A bench instrument has a keypad and a text display under one printed film. Between film and key board we need a layer that does two jobs: it is the display's window, and it keeps the film off the keys until they are pressed.

All positions are in mm from the keypad's centre, x across and y up.

- Key board below: 120 × 64, 1 thick, with four metal dome keys 0.8 high at x ±16 and ±48, y −22. It has an 85 × 22 opening for the display at y 15.
- Film above: 0.2 thick, glued on, with an open window of 81 × 18 at y 15.
- Both layers lie in a bed in the bezel, 120.8 × 64.8 at its floor and 2 deep, so that the film lies flat across its edge. The mouth is 121.4 × 67.8, as the lower side slopes back by 3 to leave the mould.

The window is touched by fingers and wiped with soapy water, and spills mustn't get through to the display. Each unit has one; we build 1,500 a year.

Both jobs fit one flat piece, because display and keys lie under the same film. A separate window would leave a joint beside the display where a spill could creep in.

- **Material.** Clear polycarbonate, since one has to read through it. It is tough enough to be die-cut and pressed by fingers without cracking, where acrylic tends to split.
- **Thickness.** 1 mm fills what the key board leaves of the 2 mm bed. It also puts the film 1 − 0.8 = 0.2 mm above the domes, so they aren't held down, yet a light press reaches them.
- **Outline.** 120 × 64 mm with 2 mm corners, at least 0.4 mm clear of the bed all round. Along the sloping lower side the gap grows to 0.4 + 3 = 3.4 mm at the mouth, and the film bridges it.
- **Key holes.** Four holes of 14 × 14 mm, with 3 mm corners, let the film flex onto the keys. Below them 3 mm of sheet remains, enough to cut cleanly and to glue the film to.
- **Window.** This area stays whole and reaches well past the film's 81 × 18 mm opening, so the glue seals all round it.

The model, in FreeCAD:

```python
"""Pane."""

import FreeCAD as App
import Part
from FreeCAD import Vector

KEY_V, KEY_PITCH, KEY_W = -22, 32, 14
KEYPAD = (120, 64)
KEYPAD_T = 1
KEYS = [(KEY_PITCH * (k - 1.5), KEY_V) for k in range(4)]


def card(w, h, r, thickness):
    flat = Part.makeBox(w, h, thickness, Vector(-w / 2, -h / 2, 0))
    corners = [e for e in flat.Edges if abs(e.CenterOfMass.z - thickness / 2) < 1e-6]
    return flat.makeFillet(r, corners)


pane = card(*KEYPAD, 2, KEYPAD_T)
key = card(KEY_W, KEY_W, 3, KEYPAD_T)
pane = pane.cut([key.translated(Vector(x, y, 0)) for x, y in KEYS])

result = pane
Part.show(result)
```
